A small drone stands on its rear rotor pods. Each pod needs a foot that also glows, so the drone can be seen at dusk.

Datum: the downward-facing shoulder inside the pod's floor, on the rotor axis, z up. The opening through the shoulder is 12.1 x 7.7 mm with corners of about 2.3, and the shoulder is 1.3 thick. Below it is a recess of 14.0 x 9.6. The ground is at z = -16.8. A rotor shaft turns above, so stay below z = 2.4.

The foot carries the lamp: a carrier 9.4 x 3.8 x 0.6 with its underside at z = 0.9, and a light source 3.5 x 2.8 x 0.8 under it, shining down.

In the worst landing one foot takes the whole drone, 250 g at most, plus the knock. Hard floors, grass, dry weather. 200,000 a year.

The foot has to be clear and tough, which points to polycarbonate. I make it a tapered cup, open at the top, that leaves a two-plate mould straight. Its wall is 1.1 mm near the floor and 1.3 mm at the flange, and its floor 1.2 mm.

A flange of 13.8 x 9.4 x 1 mm sits in the recess and bears up against the shoulder. The landing force, 0.25 x 9.81 = 2.5 N plus the knock, therefore goes into the pod's floor and not into the glue. Above the flange a spigot of 12 x 7.6 mm goes 2.1 mm up through the opening and locates the foot.

The cup narrows to a standing face of about 8.3 x 3.9 mm. The taper also serves as draft.

Two ribs at the ends of the cup rise to z = 0.9 and carry the lamp's carrier. The light source hangs free between them and shines down the hollow.

The part in CadQuery (millimetres):

```python
"""Foot. Here z = 0 lies 7.7 mm above the brief's datum: the shoulder is at z = -7.7 and the ground at z = -24.5."""

import cadquery as cq

LENS_L, LENS_W = 12, 7.6
LENS_SEAT_Z, LENS_FLANGE, LENS_RIM, LENS_TOP, POD_LAMP_Z = -7.7, 1, 0.9, -5.6, -6.8


def lens_outline(z, inset=0.0):
    """The closed, round-cornered wire of the lens at height z, moved in by inset."""
    x, y, r = LENS_L / 2 - inset, LENS_W / 2 - inset, max(2.2 - inset, 0.2)
    return (
        cq.Workplane("XY", origin=(0, 0, z))
        .moveTo(-x + r, -y)
        .lineTo(x - r, -y)
        .tangentArcPoint((r, r))
        .lineTo(x, y - r)
        .tangentArcPoint((-r, r))
        .lineTo(-x + r, y)
        .tangentArcPoint((-r, -r))
        .lineTo(-x, -y + r)
        .tangentArcPoint((r, -r))
        .close()
        .val()
    )


def stack(*levels):
    """A solid through levels (z, inset) of the lens outline."""
    return cq.Workplane(obj=cq.Solid.makeLoft([lens_outline(z, inset) for z, inset in levels], True))


bottom = -24.5
under = LENS_SEAT_Z - LENS_FLANGE
taper = 0.08 * (under - bottom)

lens = stack((bottom, taper + 0.6), (bottom + 0.7, taper), (under, 0), (LENS_TOP - 0.3, 0.03), (LENS_TOP, 0.25))
flange = (
    cq.Workplane("XY", origin=(0, 0, under))
    .rect(LENS_L + 2 * LENS_RIM, LENS_W + 2 * LENS_RIM)
    .extrude(LENS_FLANGE)
    .edges("|Z")
    .fillet(2.2 + LENS_RIM)
)
cavity = stack((bottom + 1.2, taper + 1.1), (LENS_TOP + 0.5, 1.05))

end = LENS_L / 2 - taper - 0.8
x0, x1 = max(end - 0.8, 4), LENS_L / 2 - 0.6
rib = (
    cq.Workplane("XY", origin=(0, 0, bottom + 1))
    .moveTo(end - 0.45, 0)
    .rect(0.9, 1.2)
    .workplane(offset=POD_LAMP_Z - (bottom + 1))
    .moveTo((x0 + x1) / 2, 0)
    .rect(x1 - x0, 1)
    .loft(ruled=True)
)

result = lens.union(flange).cut(cavity).union(rib).union(rib.mirror("YZ"))
```
